- Short arm that carries the overhanging edge of a cargo carrier's deck out from its hull.
- Inner neighbour: a lengthwise 40 mm square tube, its outer face at 0.
- Outer neighbour: the deck's edge tube, also 40 mm square and at the same height, its inner face at 140 mm and its centre at 160 mm.
- The deck sheet lies across the tops of all three.
- The hull's side skin leaves a notch 41 mm wide for the arm.
- Loads at the edge tube: 1,225 N down from one end of a cargo batten, together with 400 N pushed outward on a guard rail 207 mm above the tube's centre.
- Rain and mud spray from the track below.
- 480 a year.

At the inner weld the cargo gives 1,225 x 0.16 = 196 N m, and the rail push adds 400 x 0.207 = 83 N m. A 40 x 40 x 2 mm S235 tube carries the 279 N m at about 80 MPa. It also matches both neighbours in height, so the deck sheet lies flat on all three, and it passes through the skin's notch.

The piece is a square-cut 140 mm length, with no coping. Its side walls butt against flat tube walls, but its top and bottom walls meet the neighbours' 4 mm rounded corners, across a groove that widens from 0.5 mm at the inside to 4 mm at the outside. The welds there must fill the groove before the skin goes on, and are ground flush so that the deck sheet still lies flat. The side walls are welded to the inner tube only once the skin is on, because its notch leaves just 0.5 mm beside each of them. Welding closes both ends. A 4 mm hole in the middle of the underside lets the hot air out during welding and coating, and faces down so that rain doesn't run in. Left open, it would let in the spray from the track, which would rust the tube from inside, so it is shut with polyurethane sealant once the coated frame has cooled.

The part in CadQuery (millimetres):

```python
"""Outrigger. The origin is in its middle, with z up; the inner tube's outer face is at x = -70."""

import cadquery as cq

DECK_W = 1200
TUBE, TUBE_R = 40, 4
WALL = 2
HALF = TUBE / 2
EDGE_X, HULL_X = DECK_W / 2 - HALF, 400
VENT = 4  # lets the air out of a tube that is welded shut; sealant closes it after coating
OUTRIGGER = EDGE_X - HULL_X - TUBE  # length

bore = (
    cq.Workplane("XY")
    .box(OUTRIGGER, TUBE - 2 * WALL, TUBE - 2 * WALL)
    .edges("|X")
    .fillet(TUBE_R - WALL)
)
under_vent = cq.Workplane("XY", origin=(0, 0, -HALF)).circle(VENT / 2).extrude(WALL + 1)

tube = (
    cq.Workplane("XY")
    .box(OUTRIGGER, TUBE, TUBE)
    .edges("|X")
    .fillet(TUBE_R)
    .cut(bore)
    .cut(under_vent)
)

result = tube
```
